A greased bearing needs a rubbing seal that keeps dust and splashes out but lets surplus grease escape before the pressure reaches 1 bar. You are designing the flexible part only.

It is carried by a fixed steel cup with a floor 0.5 mm thick and a 50.4 mm hole. Take the floor's inner face, towards the balls, as zero and count outward. The cup's wall rises outward from a diameter of about 63.6 mm.

The seal runs on a ground steel land of 46.8 mm diameter at up to 1,000 rpm. A turning slinger plate lies at 2.5, and the lip must not reach it, even when grease lifts it. The slinger's rim comes down inside the cup, from 62 mm diameter outward. Nothing may stand out below zero, where the ball cage turns.

Lithium grease, -10 to 80 °C plus the bearing's own heat. Each bearing takes two, so 40,000 a year.

Nitrile rubber stands up to lithium grease and this heat. It is moulded straight onto the cup, so the bond holds it and nothing has to be fitted.

The lip's free diameter is 46.4 mm, which gives 0.2 mm of interference on the land. It leans outward, away from the balls. Pressure from inside therefore lifts it, at an estimated 0.7 bar, still to be tested, while dirt from outside presses it down. The tip ends in a 0.3 mm flat, which the mould can fill cleanly.

As moulded, the lip reaches 1.5 mm out. The land spreads it by 0.2 mm all round and so tips it further outward, to about 1.8 mm, which leaves some 0.7 mm to the slinger. On the cup's floor the rubber is 0.8 mm thick and spreads to 57 mm diameter for bond area, clear of the slinger's rim. It also covers the edge of the hole and finishes flush with the inner face, away from the cage. The section has no undercut, so the mould opens straight.

CAD program (FreeCAD, mm):

```python
"""Seal. The lip leans outward: spent grease lifts it at 0.7 bar, well before it can reach the slinger."""

import FreeCAD as App
import Part
from FreeCAD import Vector

INNER_D = 46.8
SEAL_CORE_BORE = 50.4
SEAL_CORE_T = 0.5
SEAL_D, SEAL_W, SEAL_SLOPE = 57, 1.3, 0.4  # the rubber
LIP_HEEL, LIP_RISE, LIP_LAND, LIP_SQUEEZE = 0.6, 1, 0.3, 0.2

rim, root, lip = SEAL_D / 2, SEAL_CORE_BORE / 2, INNER_D / 2 - LIP_SQUEEZE
points = [(root - LIP_HEEL, 0), (root, 0), (root, SEAL_CORE_T), (rim, SEAL_CORE_T), (rim - SEAL_SLOPE, SEAL_W), (root, SEAL_W),
          (root - SEAL_SLOPE, SEAL_W - SEAL_SLOPE), (lip + SEAL_SLOPE, LIP_RISE + LIP_LAND + SEAL_SLOPE / 2),
          (lip, LIP_RISE + LIP_LAND), (lip, LIP_RISE)]
profile = Part.Face(Part.makePolygon([Vector(x, 0, z) for x, z in points + points[:1]]))
seal = profile.revolve(Vector(0, 0, 0), Vector(0, 0, 1), 360)

result = seal
Part.show(result)
```
